A guard is wanted for the fan on the back of a motor. It also has to steer the air forward along the motor's 168.2 mm housing. No 12 mm finger may touch the fan.

Distances run backward from the housing's rear end; angles run anticlockwise seen from the motor's front, and 90 degrees is up. An end shield of the housing's diameter fills the first 20 mm. It has three lugs, 88.9 mm from the axis, tapped M4 at 14 mm, at 90, 210 and 330 degrees. The fan's disc, 76 mm in radius, starts at 26 mm. Its blades reach 73 mm from the axis at 41 mm and 64 mm at 52 mm. A grease nipple stands out at 104 degrees, 12 mm, and a plug sits at 284 degrees, 13.5 mm; both are used with the guard on. Expect knocks and damp air. Volume: 3,000 a year.

The cowl is drawn from a round blank of 1.52 mm DC01 in one stroke. That asks for a shallow form: 181 mm across and 56 mm deep, with 1 degree of draft on the skirt, then a 40 degree cone with 16 and 10 mm outer radii. The cone follows the blades and leaves about 5 mm to them.

The rim starts 8 mm behind the housing and overlaps the end shield by 12 mm. The ring of air between them is 4.9 mm high, too narrow for the finger, and turns the flow forward.

The grille has 36 curved slots, 6 mm wide, in four rings. Their open area is about 3,700 mm², more than the 2,650 mm² of the ring where the air leaves, so the grille isn't the bottleneck. Notches 20 mm wide and 11 mm deep leave nipple and plug free. Three 4.5 mm holes take the lug screws, and paint keeps off rust.

CAD program (build123d, mm):

```python
"""Fan cowl. Its origin is on the shaft line at the rim, 8 mm behind the housing's rear end; Z points forward to the motor, Y up."""

import math
from build123d import *

CLEAR_M4 = 4.5
REAR_NIPPLE_ANGLE = 104
RELIEF_ANGLE = REAR_NIPPLE_ANGLE + 180
COWL_D = 181
COWL_SHEET = 1.52
COWL_STRAIGHT = 23
COWL_DRAFT = 1
COWL_DEEP, COWL_CONE, COWL_KNEE, COWL_EDGE = 56, 40, 16, 10
COWL_SCREWS = (90, 210, 330)
COWL_SCREW_AT = -6
COWL_NOTCH = (20, 11, 7)  # round the grease nipple and the relief plug: wide, deep, corner
GRILLE_RINGS, GRILLE_SLOT, GRILLE_BRIDGE = {20: 6, 30: 6, 40: 12, 50: 12}, 6, 6  # radius: slots


def polar(r, angle):
    return r * math.cos(math.radians(angle)), r * math.sin(math.radians(angle))


def rise(run, angle):
    return run * math.tan(math.radians(angle))


def radial(angle, r, z):
    """A plane on a cylinder about Z that looks outward; its X lies along the shaft."""
    return Plane(origin=(*polar(r, angle), z), x_dir=(0, 0, 1), z_dir=(*polar(1, angle), 0))


def outline(*corners, on=Plane.XZ):
    """A closed sketch through corners (u, v) or (u, v, radius); on XZ these are radius and station."""
    with BuildSketch(on) as sketch:
        Polygon(*[corner[:2] for corner in corners], align=None)
        for u, v, *radius in corners:
            if radius:
                fillet(sketch.vertices().sort_by_distance((u, v, 0))[0], radius[0])
    return sketch.sketch


def cowl_seat(angle, inset=0, shift=0):
    """Where a screw bears on the cowl's drafted skirt, or so far within it, with the cowl's rim at the station shift."""
    skirt = radial(angle, COWL_D / 2 + rise(COWL_SCREW_AT, COWL_DRAFT), COWL_SCREW_AT + shift)
    return Plane(skirt.location * Rot(0, -COWL_DRAFT, 0)).offset(-inset)


def cowl_form(inset, beyond=0):
    """What the cowl's outside encloses, or a face that lies inset within it, drawn so far beyond its rim."""
    knee = COWL_D / 2 - rise(COWL_STRAIGHT, COWL_DRAFT)
    with BuildPart() as form:
        revolve(outline((0, beyond), (COWL_D / 2 + rise(beyond, COWL_DRAFT) - inset, beyond),
                        (knee - inset, rise(inset, COWL_CONE / 2) - COWL_STRAIGHT, COWL_KNEE - inset),
                        (knee - rise(COWL_DEEP - COWL_STRAIGHT, COWL_CONE) - rise(inset, 45 - COWL_CONE / 2), inset - COWL_DEEP, COWL_EDGE - inset),
                        (0, inset - COWL_DEEP)), Axis.Z)
    return form.part


def grille():
    """The cowl's air inlet, too narrow for a finger"""
    with BuildSketch() as slots:
        for r, count in GRILLE_RINGS.items():
            bridge = math.degrees((GRILLE_SLOT + GRILLE_BRIDGE) / r)
            with BuildLine(mode=Mode.PRIVATE) as slot:
                CenterArc((0, 0), r, bridge / 2, 360 / count - bridge)
            with PolarLocations(0, count):
                SlotArc(slot.edge(), GRILLE_SLOT)
    return slots.sketch


def cowl_notch(angle):
    """Seen from above, the notch round the grease nipple or the relief plug."""
    wide, deep, corner = COWL_NOTCH
    with BuildSketch(Plane.ZX) as notch:
        with Locations((0, polar(COWL_D / 2, angle)[0])):
            RectangleRounded(2 * deep, wide, corner)
    return notch.sketch


with BuildPart() as cowl:
    add(cowl_form(0))
    add(cowl_form(COWL_SHEET), mode=Mode.SUBTRACT)
    extrude(grille(), amount=-2 * COWL_DEEP, dir=(0, 0, 1), mode=Mode.SUBTRACT)
    extrude(cowl_notch(REAR_NIPPLE_ANGLE), amount=COWL_D, dir=(0, 1, 0), mode=Mode.SUBTRACT)
    extrude(cowl_notch(RELIEF_ANGLE), amount=COWL_D, dir=(0, -1, 0), mode=Mode.SUBTRACT)
    with Locations(*[cowl_seat(angle) for angle in COWL_SCREWS]):
        Hole(CLEAR_M4 / 2, 2 * COWL_SHEET)

result = cowl.part
```
